Right-angle gear on the propeller shaft of a toy drone. Heights z are from the arm's underside, in mm.

- Pinion: PA6, 9 teeth, module 0.3, 20°, profile shift coefficient 0.4, tip radius 1.72, root radius 1.1. Its axis is level at z 6.3, and it lies 5.7 to 8.9 from the shaft's axis.
- Ratio: 5.33 to 1.
- Shaft: 1.5 diameter, upright, knurled from z 5 to 9.
- Bushes on the shaft end at z 3.35 below and begin at z 10.15 above. This gear also locates the shaft lengthwise between them, with 0.2 to 0.25 of play in all.
- Pod wall: 8.3 from the axis.
- Loads: 9 mN·m peak, 0.5 N of lift upward, and knocks on the propeller from above.
- Up to 9,400 rpm.
- 400,000 a year, four per aircraft.

5.33 x 9 gives 48 teeth. They stand down from the rim between radii 7.0 and 7.9 mm, where the peak force is 9 / 7.45 = 1.2 N. Each tooth's section changes along the radius, because the pinion rolls at a different radius there. Moulding gives that form at no extra cost, and acetal slides well on nylon and on bronze.

The hub is long, from z 3.5 to 10.07, so it also sets the end play: 0.15 mm below and 0.08 above. Lift carries it to the upper bush, and that face fixes the running mesh.

A 1.0 mm web with six spokes, each 1.2 wide, joins rim and hub. The teeth have only 0.09 mm of tip clearance, so a knock from above seats them first. The spokes then bend until the hub lands on the lower bush. The 1.49 mm bore presses on the knurl.

CAD program (build123d, mm):

```python
"""Crown gear."""

from functools import cache
from math import acos, cos, pi, radians, tan
from build123d import *

DRAFT = 1.0
MOTOR_Z = 6.3
MODULE, PINION_TEETH, CROWN_TEETH, PRESSURE_ANGLE, SHIFT, BACKLASH = 0.3, 9, 48, 20, 0.4, 0.08
PINION_TIP_R = 1.72
PINION_ROOT_R = 1.1
TIP_CLEARANCE = 0.09
CROWN_IN, CROWN_OUT, GEAR_WEB, GEAR_HUB_D = 7.0, 7.9, 1.0, 3.4
SHAFT_D = 1.5
KNURL_FIT = 0.01
BUSH_L = 2.0
BUSH_Z = (1.35, 10.15)
ROTOR_DROP, ROTOR_RISE = 0.15, 0.08  # end play: lift takes the gear's hub to the upper bush, which sets the mesh; pushed down, its spokes give and it lands on the lower one
GEAR_HUB_Z = (BUSH_Z[0] + BUSH_L + ROTOR_DROP, BUSH_Z[1] - ROTOR_RISE)
ACROSS = Plane.YZ  # sketches in y and z, extruded along x


def both(half):
    """A symmetric outline from its half at x >= 0."""
    return [*half, *((-x, y) for x, y in reversed(half) if x)]


def cone(at, d, start, end, draft=DRAFT, plane=Plane.XY):
    """A round of diameter d at start that narrows toward end."""
    base = Plane(plane.from_local_coords((*at, start)), x_dir=plane.x_dir, z_dir=plane.z_dir * (end - start))
    length = abs(end - start)
    return Solid.make_cone(d / 2, d / 2 - length * tan(radians(draft)), length, base) if draft else Solid.make_cylinder(d / 2, length, base)


def boss(*sizes, **how):
    add(cone(*sizes, **how))


def bore(*sizes, **how):
    add(cone(*sizes, **how), mode=Mode.SUBTRACT)


def seat(at, d, start, end, lead=0.3, draft=0, plane=Plane.XY):
    """A bore with a lead-in at its mouth."""
    bore(at, d, start, end, draft, plane)
    bore(at, d + 2 * lead, start, start + (lead + 0.1) * (1 if end > start else -1), 45, plane)


PITCH_R = MODULE * PINION_TEETH / 2
BASE_R = PITCH_R * cos(radians(PRESSURE_ANGLE))


def half_tooth(r):
    """Half the angle, in radians, that a pinion tooth spans at radius r."""
    pitch, here = radians(PRESSURE_ANGLE), acos(min(BASE_R / r, 1))
    return (pi / 2 + 2 * SHIFT * tan(pitch)) / PINION_TEETH + tan(pitch) - pitch - tan(here) + here


def crown_tooth_section(r):
    """At each radius the crown's tooth is that of a rack which rolls on the pinion there."""
    rolling = r * PINION_TEETH / CROWN_TEETH
    half = pi * r / CROWN_TEETH - rolling * half_tooth(rolling) - BACKLASH / 4
    tip, root = PINION_ROOT_R + TIP_CLEARANCE, PINION_TIP_R + TIP_CLEARANCE + 0.02
    flank = [(half + (h - rolling) * tan(acos(BASE_R / rolling)), MOTOR_Z + h) for h in (tip, root)]
    return ACROSS.offset(r) * Face(Wire.make_polygon(both(flank)))


GEAR_WEB_Z = MOTOR_Z + PINION_TIP_R + TIP_CLEARANCE


@cache
def make_crown_gear():
    """Spoked face gear, teeth down, at its height in the pod."""
    with BuildPart() as gear:
        with BuildSketch(Plane.XY.offset(GEAR_WEB_Z)):
            Circle(CROWN_OUT + 0.03)
            Circle(CROWN_IN - 0.9, mode=Mode.SUBTRACT)
            with PolarLocations(CROWN_IN / 2, 6):
                Rectangle(CROWN_IN, 1.2)
            Circle(GEAR_HUB_D / 2 + 1)
        extrude(amount=GEAR_WEB)
        tooth = loft([crown_tooth_section(r) for r in (CROWN_IN, CROWN_OUT)], ruled=True, mode=Mode.PRIVATE)
        with PolarLocations(0, CROWN_TEETH):
            add(tooth)
        for z in GEAR_HUB_Z:
            boss((0, 0), GEAR_HUB_D, GEAR_WEB_Z + GEAR_WEB / 2, z)
        seat((0, 0), SHAFT_D - KNURL_FIT, GEAR_HUB_Z[1], GEAR_HUB_Z[0], 0.2)
    return gear.part


result = make_crown_gear()
```
